Two hot lamps, 30 W and 20 W, must be held over a plastic deck without cooking it.

- Datum: the foot of the entrance slit, with u toward a swinging mirror whose axis is at (75, 0).
- Deuterium lamp at (34.6, -29.4): spigot of 10, two M3 screws 38 apart along u.
- Halogen holder at (34.6, 29.4): its leads pass through a 12 hole below it; two M3 screws 24 apart along u.
- Lamp house: M3 screws at (52.5, -60.5) and (52.5, 52.5); its walls enclose u 9 to 92, v -50 to 42.
- Thermal cut-out with an M3 stud at (27, -60); an M4 earth stud at (28, 52).
- The deck offers bosses, 4 high, for 2.9 screws at (14, -56), (14, 48), (64, -43) and (64, 34). Cooling air flows between them.
- The mirror's base sweeps a radius of 22 at this level.
- Lamps are changed in the field.

Everything here is a position in one plane, so the part is a flat plate, laser cut in one go. That sets both lamps to each other in one piece, whatever the plastic below does.

Aluminium 2 thick spreads the lamps' heat to the air on both faces. It is left bright, because a bright face radiates little down to the deck. It also carries heat to the cut-out. Its bare metal alone doesn't earth the lamp house, which is black anodised: that film insulates. Each of the house's two screws must get a toothed M3 washer under its head, which bites through the film and earths the house through screw and clinch nut.

The outline is 83 × 130. It fills the house's floor and widens at both sides for the house's feet, the cut-out and the earth stud. A round opening of 48 clears the mirror's base by 2 and runs out to the edge in a slot 40 wide.

Lamps get changed, so seven holes of 4.2 take steel clinch nuts. The spigot's hole is 10.15, which centres the deuterium lamp. Four holes of 3.4 take the deck screws.

CAD program (OpenSCAD, mm):

```openscad
// Lamp carrier. Bright sheet that takes lamps and house off the plastic deck, and shades it.

$fn = 96;

eps = 0.01;
STUD = 4;
CLINCH = 4.2;
MIRROR_U = 75;
LAMP_ARM = 50;
LAMP_ANGLE = 36;
CARRIER_T = 2;
CARRIER_HOLES = [[14, -56], [14, 48], [64, -43], [64, 34]];
CARRIER_STUD = [28, 52];
CUT_OUT_AT = [27, -60];
D2_PITCH = 38;
D2_SPIGOT = 10;
SOCKET_PITCH = 24;
SOCKET_HOLE = 12;
HOOD_U = [9, 92];
HOOD_V = [-50, 42];
HOOD_FOOT = [40, 65, 17];

function polar(r, angle) = [r * cos(angle), r * sin(angle)];

D2_LAMP = polar(LAMP_ARM, 180 + LAMP_ANGLE) + [MIRROR_U, 0];
HALOGEN = polar(LAMP_ARM, 180 - LAMP_ANGLE) + [MIRROR_U, 0];
HOOD_HOLES = [for (v = [HOOD_V[0] - 10.5, HOOD_V[1] + 10.5]) [(HOOD_FOOT[0] + HOOD_FOOT[1]) / 2, v]];
LAMP_SCREWS = concat(
    [for (s = [-1, 1]) D2_LAMP + [s * D2_PITCH / 2, 0]],
    [for (s = [-1, 1]) HALOGEN + [s * SOCKET_PITCH / 2, 0]],
    HOOD_HOLES
);

module rect(x0, x1, y0, y1, r = 0) {
    translate([x0 + r, y0 + r])
        offset(r = r)
            square([x1 - x0 - 2 * r, y1 - y0 - 2 * r]);
}

module discs(d, places) {
    for (at = places)
        translate(at)
            circle(d = d);
}

module carrier_face() {
    difference() {
        union() {
            rect((HOOD_U[0] + HOOD_U[1]) / 2, HOOD_U[1], HOOD_V[0], HOOD_V[1], 2);
            rect(HOOD_U[0], HOOD_FOOT[1] + 5, HOOD_V[0] - 19, HOOD_V[1] + 19, 4);
        }
        discs(48, [[MIRROR_U, 0]]);
        rect(MIRROR_U, HOOD_U[1] + eps, -20, 20);
        discs(CLINCH, concat(LAMP_SCREWS, [CUT_OUT_AT]));
        discs(3.4, CARRIER_HOLES);
        discs(D2_SPIGOT + 0.15, [D2_LAMP]);
        discs(SOCKET_HOLE, [HALOGEN]);
        discs(STUD, [CARRIER_STUD]);
    }
}

translate([0, 0, -CARRIER_T])
    linear_extrude(CARRIER_T)
        carrier_face();
```
